The last bending link of a robot wrist: it swings ±125° about a fixed neck and carries the tool's reducer. Origin on the bend axis (y), x towards the tool; mm.

- Near side: reducer case, body 186, flange 232 seated at y = -104, twelve M8 on a 208 circle.
- The neck lies between y = -62 and 56: a head of radius 72, and a shank that needs 54 either side of its axis.
- Far side, on the axis: a bearing sleeve, pilot 72, flange 102 × 9, outer face at y = 107, six M5 on an 87 circle.
- Parallel shaft at x = 108: two bearings 52 outside, y = 42 to 57 and 86 to 101. A mitre gear on its inner end, 46 over the tips, drives one like it on the front reducer's input shaft; their axes meet at y = 0.
- Both shafts carry meshing wheels, 112 over the tips, y = 108 to 123, in oil under a flat cover.
- Front: reducer case, flange 196 seated at x = 148, body 140, reaching back to x = 140, twelve M8 on a 174 circle.
- Oil plug M16 × 1.5 on the near side at x = 130, into the room of the mitre gears.
- Two gauge cartridges M8 × 1 along y, which find the axes' zeros at notches: one over the neck's shank, seated at x = 0, y = 99, z = 88; one over the tool flange's rim, seated at x = 208, y = 126, z = 0.
- Load: 210 kg at x = 215; peak torque 3,060 N m.

400 a year.

Two cheeks, a bridge and a gear case have to hold three axes true to each other. One sand casting in ductile iron does that without joints that could slip or leak.

The bridge starts at x = 76, 4 mm clear of the neck's head. The gap between the cheeks runs from y = -66 to 60, 4 mm clear on each side, and flares so that the shank has its 54 mm at either end of the swing.

The near cheek is 38 mm thick, which gives the M8 screws 18 mm of thread. The far cheek is 47 mm thick, because it carries the sleeve and the second shaft. Both of that shaft's bearings sit in one 52 mm bore, cut from outside in a single pass, with a circlip groove at its mouth.

The wheels run in a pocket 20 mm deep with 4 mm round their tips. Its rim is 12 mm wide, for a gasket and six M5 screws. All seats are bored after casting. The rim, the pocket's floor, 1 mm from the wheels, and the two faces on which the gauge cartridges seat are milled, and the oil plug and the spare M8 hole get spot faces; the rest of the outside stays rough.

The model, in FreeCAD:

```python
"""Swing body."""

import math
import FreeCAD as App
import Part
from FreeCAD import Vector

FLANGE_REACH = 215
PITCH = {5: 0.8, 8: 1.25}
DRILL_POINT, JIG_POINT = 140, 118
LEAD_IN = 1  # chamfer at the mouth of a seat
SNUG = 0.012


def facing(way, x=0, y=0, z=0):
    """The placement at a point whose normal is the axis named. Its own x is the piece's x, or the piece's y if the normal is along x."""
    normal = Vector(*[(way[1] == axis) * (1 if way[0] == "+" else -1) for axis in "XYZ"])
    across = Vector(0, 1, 0) if way[1] == "X" else Vector(1, 0, 0)
    return App.Placement(Vector(x, y, z), App.Rotation(across, normal.cross(across), normal, "ZXY"))


def polar(radius, angle):
    return radius * math.cos(math.radians(angle)), radius * math.sin(math.radians(angle))


def circle_of(count, radius, start=0):
    return [polar(radius, start + 360 * k / count) for k in range(count)]


def holes(face, spots, d, depth, pitch=0, sink=(), point=DRILL_POINT):
    """The tools for equal holes in a face whose normal points out of the metal.

    pitch: of a blind tapped hole
    sink: counterbore: diameter, depth, and how far above the face it starts
    """
    side = [(sink[0] / 2, sink[2]), (sink[0] / 2, -sink[1]), (d / 2, -sink[1])] if sink else [(d / 2, 0)]
    side.append((d / 2, -depth))
    if pitch:
        core, drilled = (d - pitch) / 2, depth + 3 * pitch
        side += [(core, -depth), (core, -drilled), (0, -drilled - core / math.tan(math.radians(point / 2)))]
    else:
        side.append((0, -depth))
    tool = turned([(0, side[0][1]), *side])
    return [tool.transformed((face * App.Placement(Vector(x, y, 0), App.Rotation())).toMatrix()) for x, y in spots]


def tapped(face, spots, size, depth, sink=(), point=DRILL_POINT):
    return holes(face, spots, size, depth, PITCH[size], sink, point)


def bore(face, *steps):
    """The tool for a stepped bore: (diameter, depth) from the mouth inward."""
    side, level = [(0, 0)], 0
    for d, depth in steps:
        side += [(d / 2, -level)] if level else [(d / 2 + LEAD_IN, 0), (d / 2, -LEAD_IN)]
        side.append((d / 2, -depth))
        level = depth
    return turned([*side, (0, -level)], face)


def turned(profile, plane=App.Placement()):
    """The solid of a closed (radius, height) profile about the plane's normal. A third number rounds that corner."""
    face = outline(profile).rotated(Vector(0, 0, 0), Vector(1, 0, 0), 90)
    return face.revolve(Vector(0, 0, 0), Vector(0, 0, 1), 360).transformed(plane.toMatrix())


def outline(corners):
    """A polygon as a face. A third number rounds that corner."""
    points = [Vector(p[0], p[1], 0) for p in corners]
    bends = []
    for i, corner in enumerate(points):
        if len(corners[i]) < 3:
            bends.append([corner])
            continue
        radius = corners[i][2]
        a = (points[i - 1] - corner).normalize()
        b = (points[(i + 1) % len(points)] - corner).normalize()
        half = a.getAngle(b) / 2
        reach = radius / math.tan(half)
        middle = corner + (a + b).normalize() * (radius / math.sin(half) - radius)
        bends.append([corner + a * reach, middle, corner + b * reach])
    edges = []
    for bend, following in zip(bends, bends[1:] + bends[:1]):
        if len(bend) == 3:
            edges.append(Part.Arc(*bend).toShape())
        edges.append(Part.makeLine(bend[-1], following[0]))
    return Part.Face(Part.Wire(edges))


def slab(corners, plane, thickness):
    """A polygon on a plane, extruded along its normal."""
    return outline(corners).extrude(Vector(0, 0, thickness)).transformed(plane.toMatrix())


def oblong(x0, x1, y0, y1, radius):
    return [(x, y, radius) for x, y in ((x0, y0), (x1, y0), (x1, y1), (x0, y1))]


def spline(points, start, end):
    """The smooth cubic through points at parameters 0, 1, 2 and so on, with the given derivatives at its ends."""
    last = len(points) - 1
    ratios, ways = [0], [start]
    for i in range(1, last):
        ratio = 1 / (4 - ratios[-1])
        ways.append(((points[i + 1] - points[i - 1]) * 3 - ways[-1]) * ratio)
        ratios.append(ratio)
    ways.append(end)
    for i in range(last - 1, 0, -1):
        ways[i] = ways[i] - ways[i + 1] * ratios[i]
    poles = [points[0], points[0] + start * (1 / 3)]
    for i in range(1, last):
        poles.append(points[i] * 2 - points[i + 1] + (ways[i] * 2 + ways[i + 1]) * (1 / 3))
    poles += [points[-1] - end * (1 / 3), points[-1]]
    curve = Part.BSplineCurve()
    curve.buildFromPolesMultsKnots(poles, [4] + [1] * (last - 1) + [4], [float(k) for k in range(last + 1)], False, 3)
    return curve.toShape()


def section(x, z0, z1, y0, y1, n):
    """The outline across X at x. n: 2 an ellipse, 6 nearly square."""
    z, half, mid, edges = (z0 + z1) / 2, (z1 - z0) / 2, (y0 + y1) / 2, []
    for high in (y0 - mid, y1 - mid):
        fine = []
        for k in range(401):
            rise = math.sin(k * math.pi / 400) ** (2 / n) if 0 < k < 400 else 0
            across = math.copysign(abs(math.cos(k * math.pi / 400)) ** (2 / n), 200 - k)
            fine.append(Vector(x, mid + high * rise, z + half * across))
        run = [0]
        for a, b in zip(fine, fine[1:]):
            run.append(run[-1] + (b - a).Length)
        points, i = [fine[0]], 0
        for k in range(1, 16):
            s = run[-1] * k / 16
            while run[i + 1] <= s:
                i += 1
            points.append(fine[i] + (fine[i + 1] - fine[i]) * ((s - run[i]) / (run[i + 1] - run[i])))
        points.append(fine[-1])
        way = Vector(0, math.copysign(run[-1] / 16, high), 0)
        edges.append(spline(points, way, way * -1))
    return Part.Wire(edges)


def even(rows, count):
    """Rows at even steps, on curves that pass through the given ones and never overshoot them."""
    steps = [math.hypot(b[0] - a[0], max(abs(v - u) for u, v in zip(a[1:5], b[1:5]))) for a, b in zip(rows, rows[1:])]
    rates = [[(v - u) / h for u, v in zip(a, b)] for a, b, h in zip(rows, rows[1:], steps)]
    slopes = [rates[0], *([2 * p * q / (p + q) if p * q > 0 else 0 for p, q in zip(a, b)] for a, b in zip(rates, rates[1:])), rates[-1]]
    for i in range(count):
        s, k = i * sum(steps) / (count - 1), 0
        while k < len(steps) - 1 and s > steps[k]:
            s, k = s - steps[k], k + 1
        t, h = s / steps[k], steps[k]
        yield [(1 + 2 * t) * (1 - t) ** 2 * a + t * (1 - t) ** 2 * h * p + t * t * (3 - 2 * t) * b + t * t * (t - 1) * h * q
               for a, b, p, q in zip(rows[k], rows[k + 1], slopes[k], slopes[k + 1])]


def sculpted(rows, count):
    """A smooth solid along X through rows (x, z0, z1, y0, y1, n)."""
    return Part.makeLoft([section(*row) for row in even(rows, count)], True, False, False, 8)


RING_LEAD_IN = 3
RING_LEAD_ANGLE = 20


def ring_lead_in(face, d):
    """The tool for an O-ring's lead-in at the mouth of a bore."""
    flare = RING_LEAD_IN * math.tan(math.radians(RING_LEAD_ANGLE))
    return turned([(0, 0), (d / 2 + flare, 0), (d / 2, -RING_LEAD_IN), (0, -RING_LEAD_IN)], face)


A5_BODY, A5_FLANGE, A5_FLANGE_FROM = 186, 232, 42
A6_BODY, A6_FLANGE, A6_FLANGE_TO = 140, 196, 52
A5_CASE_SPOTS = circle_of(12, 104, 15)
A6_CASE_SPOTS = circle_of(12, 87, 15)
CROSS_BEARING_D, CROSS_BEARING_WIDTH = 52, 15  # 6205
CLIP_GROOVE_D, CLIP_THICKNESS = 55, 2  # DIN 472
OIL_PLUG_D, OIL_PLUG_COLLAR = 16, 21  # DIN 908
GAUGE_D, GAUGE_REACH = 8, 47  # a mastering cartridge: thread; from its seat to the notch

A5_FACE = -62
A5_GAUGE = 88
A6_GAUGE_X = FLANGE_REACH - 7
CHEEK_FACE, CHEEK_INSIDE, FAR_INSIDE, GEAR_FLOOR, CASE_RIM, CASE_RADIUS, GEAR_POCKET = A5_FACE - A5_FLANGE_FROM, -66, 60, 107, 127, 72, 60
A6_FACE, A5_RANGE, NECK_ROOM = FLANGE_REACH - 15, 125, 54
NOSE_FACE, BRIDGE_X = A6_FACE - A6_FLANGE_TO, 76
CROSS_X = 2 * 54
SWING_ROWS = [(-30, -96, 96, -100, 100, 4), (40, -96, 96, -100, 100, 4), (85, -90, 90, -99, 99, 3.4), (122, -96, 96, -98, 98, 2.3), (NOSE_FACE, -98, 98, -98, 98, 2)]
CHEEK_PLANE = facing("-Y", 0, CHEEK_FACE)
NOSE_PLANE = facing("+X", NOSE_FACE)
SLEEVE_FLANGE, SLEEVE_PILOT, SLEEVE_FLANGE_THICKNESS, CROSS_BEARINGS = 102, 72, 9, (42, 86)
SLEEVE_PLANE = facing("+Y", 0, GEAR_FLOOR - SLEEVE_FLANGE_THICKNESS)
CROSS_CLIP_Z = CROSS_BEARINGS[1] + CROSS_BEARING_WIDTH
COVER_SPOTS = [(x + u, v) for x, angles in ((0, (110, 180, 250)), (CROSS_X, (-70, 0, 70))) for u, v in (polar((CASE_RADIUS + GEAR_POCKET) / 2, a) for a in angles)]
PLUG_FACE = (OIL_PLUG_COLLAR + 2, 0.8, 0)  # spot face under a plug's collar
PLUG_X = 130
SWING_GAUGES = [(facing("+Y", 0, 52 + GAUGE_REACH, A5_GAUGE), 14), (facing("+Y", A6_GAUGE_X, CASE_RIM - 1), 23)]


def obround(radius, y0, y1):
    """The outline of the gear case on the far cheek, from y0 to y1."""
    a, b = Vector(0, y0, radius), Vector(CROSS_X, y0, radius)
    c, d = Vector(CROSS_X, y0, -radius), Vector(0, y0, -radius)
    wire = Part.Wire([
        Part.makeLine(a, b),
        Part.Arc(b, Vector(CROSS_X + radius, y0, 0), c).toShape(),
        Part.makeLine(c, d),
        Part.Arc(d, Vector(-radius, y0, 0), a).toShape(),
    ])
    return Part.Face(wire).extrude(Vector(0, y1 - y0, 0))


def fork_gap():
    """What the neck sweeps between the cheeks."""
    slope = math.radians(180 - A5_RANGE)
    half = lambda x: (x * math.sin(slope) - NECK_ROOM) / math.cos(slope)
    return slab([(BRIDGE_X, -half(BRIDGE_X), 10), (BRIDGE_X, half(BRIDGE_X), 10), (NOSE_FACE, half(NOSE_FACE)), (-130, half(NOSE_FACE)), (-130, -half(NOSE_FACE)), (NOSE_FACE, -half(NOSE_FACE))],
                facing("+Y", 0, CHEEK_INSIDE), FAR_INSIDE - CHEEK_INSIDE)


def swing_casting():
    """The swing body as cast, with the faces that are machined at their finished size."""
    body = sculpted(SWING_ROWS, 9)
    body = body.cut(slab([(-40, -110), (70, -110), (104, -CASE_RADIUS + 2), (104, CASE_RADIUS - 2), (70, 110), (-40, 110)], facing("+Y", 0, FAR_INSIDE - 1), 60))
    body = body.fuse(turned([(0, 0), (A5_FLANGE / 2, 0), (A5_FLANGE / 2, CHEEK_FACE - CHEEK_INSIDE, 5), (0, CHEEK_FACE - CHEEK_INSIDE)], CHEEK_PLANE))
    body = body.fuse(obround(CASE_RADIUS, FAR_INSIDE - 2, CASE_RIM))
    body = body.cut(Part.makeCylinder((A6_FLANGE + 4) / 2, 40, Vector(NOSE_FACE, 0, 0), Vector(1, 0, 0)))
    body = body.fuse(Part.makeCylinder(15, 14, Vector(PLUG_X, CHEEK_FACE + 2, 0), Vector(0, 1, 0)))
    body = body.cut(fork_gap())
    for (face, depth), lug in zip(SWING_GAUGES, (oblong(-9, 9, -10, 22, 5), oblong(-38, 8, -9, 9, 5))):
        body = body.fuse(slab(lug, face, -depth))
    body = body.cut(obround(GEAR_POCKET, GEAR_FLOOR, CASE_RIM))
    return body.removeSplitter()


body = swing_casting()
for tool in (
    bore(CHEEK_PLANE, (A5_BODY, CHEEK_INSIDE - CHEEK_FACE + 0.5)),
    bore(NOSE_PLANE, (A6_BODY, 9), (56, 44)),
    bore(facing("+Y", 0, GEAR_FLOOR), (SLEEVE_FLANGE + 1, SLEEVE_FLANGE_THICKNESS), (SLEEVE_PILOT, GEAR_FLOOR - FAR_INSIDE)),
    bore(facing("+Y", CROSS_X, GEAR_FLOOR), (CROSS_BEARING_D - SNUG, GEAR_FLOOR - CROSS_BEARINGS[0]), (48, GEAR_FLOOR - 6)),
    ring_lead_in(SLEEVE_PLANE, SLEEVE_PILOT),
    # its circlip takes the mitre gear's thrust
    Part.makeCylinder(CLIP_GROOVE_D / 2, CLIP_THICKNESS + 0.15, Vector(CROSS_X, CROSS_CLIP_Z, 0), Vector(0, 1, 0)),
):
    body = body.cut(tool)

drills = [
    *tapped(CHEEK_PLANE, A5_CASE_SPOTS, 8, 18),
    *tapped(NOSE_PLANE, A6_CASE_SPOTS, 8, 13),
    *tapped(SLEEVE_PLANE, circle_of(6, 43.5), 5, 12),
    *tapped(facing("+Y", 0, CASE_RIM), COVER_SPOTS, 5, 13),
    *holes(facing("-Y", 0, CHEEK_FACE + 2), [(PLUG_X, 0)], OIL_PLUG_D, -CHEEK_FACE - 22, sink=PLUG_FACE),
    *holes(CHEEK_PLANE, [polar(104, a) for a in (150, 180, 210)], 6, CHEEK_INSIDE - CHEEK_FACE),
    *tapped(facing("-Y", 0, -88), [(128, 40)], 8, 16, sink=(12, 0, 8), point=JIG_POINT),  # its drill starts on a spot face
]
for face, depth in SWING_GAUGES:
    drills += holes(face, [(0, 0)], GAUGE_D, depth)

result = body.cut(drills).removeSplitter()
Part.show(result)
```
